Please design one plain bearing that serves both ends of a servo's output shaft. One is pressed into the roof of the case, where a 5.95 mm journal turns in it. The other is pressed into the output gear and turns with it on a fixed 5.95 mm boss. Journals and housings are glass-filled nylon.

The housings will be made to suit, with up to 9 mm across and 2.2 mm of depth available. Each has a shoulder with a 6.3 mm hole at its inner end. The worst load is 110 N sideways at stall; motion is back and forth through 190 degrees, at up to 72 rpm, with grease. Running play should be about 0.05 mm, since it shows at the horn. With two in each servo, we need 200,000 a year.

110 N on a bore of 6.0 mm with 1.85 mm of full bearing length is 10 MPa. At 72 rpm the surface moves at only 22 mm/s, so a plain acetal ring will do. Acetal slides well on nylon and hardly swells in the damp, which keeps the play steady.

The ring is 8.4 mm across and 2.0 long, with a wall of 1.2 mm. It goes into a seat 0.03 mm smaller. The press closes the bore a little, so I mould it at 6.02 to end near 6.0, which leaves the 0.05 mm asked for.

One end has a 0.3 mm chamfer outside to start the press, and the bore is led in by 0.15 mm at the other. The same part fits both places. Injection moulding gives the size directly, provided that the mould holds about 0.015 mm.

The part in FreeCAD (millimetres):

```python
"""Bushing. One is pressed into the roof and carries the output shaft; one into the output gear, and runs on the deck's boss.

Each lies captive between the floor of its seat and the shoulder of its journal."""

import FreeCAD as App
import Part
from FreeCAD import Vector

lead_in, small_lead_in = 0.3, 0.15
journal_bore = 6.02
bushing_d = 8.4
bushing_h = 2.0

bushing = Part.makeCylinder(bushing_d / 2, bushing_h)
bushing = bushing.cut(Part.makeCylinder(journal_bore / 2, bushing_h))

top = [e for e in bushing.Edges
       if e.CenterOfMass.z > bushing_h - 0.01 and e.Curve.Radius > journal_bore / 2 + 0.01]
bushing = bushing.makeChamfer(lead_in, top)

mouth = [e for e in bushing.Edges
         if e.CenterOfMass.z < 0.01 and e.Curve.Radius < bushing_d / 2 - 0.01]
bushing = bushing.makeChamfer(small_lead_in, mouth)

result = bushing
Part.show(result)
```
